In a small ring motor with 40 poles, this part closes the magnets' field on the inner side of the winding and turns with them. It is carried by an aluminium hub with a register 61.49 mm across and 3 mm long, under a flat shoulder. Measured down from that shoulder, the magnets (71 mm bore) reach from 0 to 14.5 mm, the fixed winding (67.2 mm bore) from 1 to 15.9, and a fixed circuit board lies at 15.9, with screw heads 1.6 mm high at 31 mm radius. A glass disc 56 mm across turns inside. The motor gives 0.2 N m at up to 115 deg/s, between -20 and +50 deg C, and must not cog. There are two motors in each instrument, so 5,000 a year are needed.

The field needs a smooth path of soft iron, so this is a plain ring without slots or holes, turned from tube in free-cutting steel. A black oxide coat slows rust and takes almost nothing from the gap.

The outside is 66.4 mm, which leaves 0.4 mm of air to the winding. With 40 poles, half a pole spans 3.14 x 66.4 / 80 = 2.6 mm of arc. Through a 2.5 mm wall, even 1 T in the gap makes only 1.04 T in the iron, so it does not saturate.

The bore is then 61.4 mm, which is 0.09 tight on the hub, and the ring is shrunk on against the shoulder. At -20 the aluminium shrinks away by 61.4 x 12 ppm x 40 K = 0.03 mm, so 0.06 of grip remains. The disc has 2.7 mm of room inside. At 12.9 mm long, the ring ends 3 mm short of the board and clears its screw heads by 1.4.

The part in CadQuery (millimetres):

```python
"""Inner iron ring. The hub's shoulder is at z = 23.5, and the ring reaches down from it to z = 10.6."""

import cadquery as cq

ROTOR_Z = 8.6
ROTOR_PLATE = 23.5
INNER_IRON = (61.4, 66.4)
edge = 0.3

bore, outside = INNER_IRON
z0, z1 = ROTOR_Z + 2, ROTOR_PLATE

result = (
    cq.Workplane("XY", origin=(0, 0, z0))
    .circle(outside / 2)
    .circle(bore / 2)
    .extrude(z1 - z0)
    .edges("%CIRCLE")
    .chamfer(edge)
)
```
